On our driverless truck the traction motor turns with the steered wheel, ±90°. Its two leads, 11 and 7 mm thick, cross from the motor to the chassis in a free loop. I need the fixed end of that loop held.

Measured forward from the back of the body and up from the floor: the steering axis is at x = 308. The moving end of the loop is held 36 mm from that axis, 565 high. Your end should be at the same height, on the truck's centre line, so that the leads bend level. Above you is a 15 mm steel cap plate with its underside at 602 and its front edge at x = 168; you may weld to it.

The leads flex at every turn for years and must not chafe. Allow for a 100 N tug along the truck by someone working in there. 300 a year.

The leads measure 18 mm side by side, so they fit a stock rubber grommet with a 20 bore. That one wants a 26 hole in 3 mm sheet, which sets the thickness. The hole's centre has to be at 565, so it is 37 below the cap.

What remains is a flat tongue, 38 wide, with its upper edge welded under the cap near the front. It leaves 6 mm of steel beside and below the hole. The lower corners are rounded to 8, which leaves 22 of straight edge for a tab; 14 would leave 10.

A 100 N tug at 37 mm bends the root by 3.7 N m. The section there is 38 x 3, so that is 65 MPa, which mild steel S235 takes easily. The piece is laser-cut and needs no bend at its root, because the cap already lies square to it.

The grommet alone doesn't hold the leads: they have 2 mm to spare in it, so a tug or the flexing loop would slide them through, and they would chafe. So the lower edge has a tab 20 wide, bent back level with an inside radius of 3, which ends 30 behind the tongue. The tab's top is 59 below the cap and the bottom of the grommet's bore 47, so a rubber block 12 thick, 16 wide and 27 long goes on the tab. The leads lie on the block, one above the other, and two cable ties, 4.8 wide, bind leads and block to the tab. Notches 2 deep in its sides keep the ties from working off its end. Pulled to 100 N, under half of what such a tie bears, each presses with 200 N; at a friction of 0.4 on the rubber, the two hold 160 N against the tug's 100.

The tug still pulls 37 mm below the cap, so the root keeps its 65 MPa. It pulls 23.5 mm above the middle of the tab's thickness, which gives 98 MPa in the 16 x 3 section between the notches, and S235 takes both.

The 7 mm lead turns aside 7 behind the tongue, too soon for the ties to hold it. I ask the wiring's designer to run it straight for 30 behind the tongue before it turns, and to bring it forward again 50 to the right of the centre line, clear of the return spring there.

CAD program (build123d, mm):

```python
"""Motor cable bracket, its tongue drawn flat: the origin is the hole's centre, x points down and z to the front of the truck."""

from build123d import *

LEAD = 0.5
TOP = 620
HOUSING_T = 3
CAP_T = 15
CAP_TOP = TOP - HOUSING_T
CAP_Z = CAP_TOP - CAP_T
LOOP_T = 3
LOOP_HOLE = 26
LOOP_HALF = 19
MOTOR_LOOP_Z = 565
TAB_HALF, TAB_L = 10, 30  # the leads are tied to this tab; its length counts from the tongue's rear face
TIE_W, TIE_NOTCH, TIES = 5, 2, (5, 17)  # notches for the cable ties: width, depth, and where they begin behind the bend


def span(x0, x1, y0, y1, r=0, mode=Mode.ADD):
    with Locations(((x0 + x1) / 2, (y0 + y1) / 2)):
        RectangleRounded(abs(x1 - x0), abs(y1 - y0), r, mode=mode) if r else Rectangle(abs(x1 - x0), abs(y1 - y0), mode=mode)


def holes(d, points):
    with Locations(*points):
        Circle(d / 2, mode=Mode.SUBTRACT)


def lead_in(part, sizes, z=None):
    """Chamfers the mouths of the seats of those diameters: all, or those in the face at z."""
    mouths = part.edges().filter_by(GeomType.CIRCLE).filter_by(lambda e: e.is_closed and round(2 * e.radius, 2) in sizes)
    chamfer([e for e in mouths if z is None or abs(e.arc_center.Z - z) < 0.01], LEAD)


def plate(sketch, t, seats=(), z=None):
    with BuildPart() as part:
        extrude(sketch.sketch, t, dir=(0, 0, 1))
        if seats:
            lead_in(part, seats, z)
    return part.part


def flange(a, b, t, r, outline, up=False):
    """Bends a flange off the edge a to b of a flat from z = 0 to t that lies left of that edge. outline: along the edge from a, and away from the bend."""
    a, b, z = Vector(a), Vector(b), Vector(0, 0, 1)
    along = (b - a).normalized()
    out, centre = along.cross(z), a + z * (t + r if up else -r)
    add(Solid.revolve(Face(Wire.make_polygon([a, b, b + z * t, a + z * t])), 90, Axis(centre, out.cross(z) if up else z.cross(out))))
    add(Solid.extrude(Plane(centre + out * r, x_dir=along, z_dir=out if up else -out).location * outline.face(), out * t))


reach = CAP_Z - MOTOR_LOOP_Z

with BuildSketch() as flat:
    span(-reach, LOOP_HALF, -LOOP_HALF, LOOP_HALF)
    fillet(flat.vertices().group_by(Axis.X)[-1], 8)  # leaves the edge straight where the tab bends off
    holes(LOOP_HOLE, [(0, 0)])

with BuildSketch() as tab:  # along the tongue's lower edge, and backward
    span(0, 2 * TAB_HALF, 0, TAB_L - LOOP_T)
    fillet(tab.vertices().group_by(Axis.Y)[-1], 3)
    for y in TIES:
        for x in (0, 2 * TAB_HALF):
            span(x - TIE_NOTCH, x + TIE_NOTCH, y, y + TIE_W, mode=Mode.SUBTRACT)

with BuildPart() as bracket:
    add(plate(flat, LOOP_T))
    flange((LOOP_HALF, -TAB_HALF), (LOOP_HALF, TAB_HALF), LOOP_T, LOOP_T, tab.sketch)

result = bracket.part
```
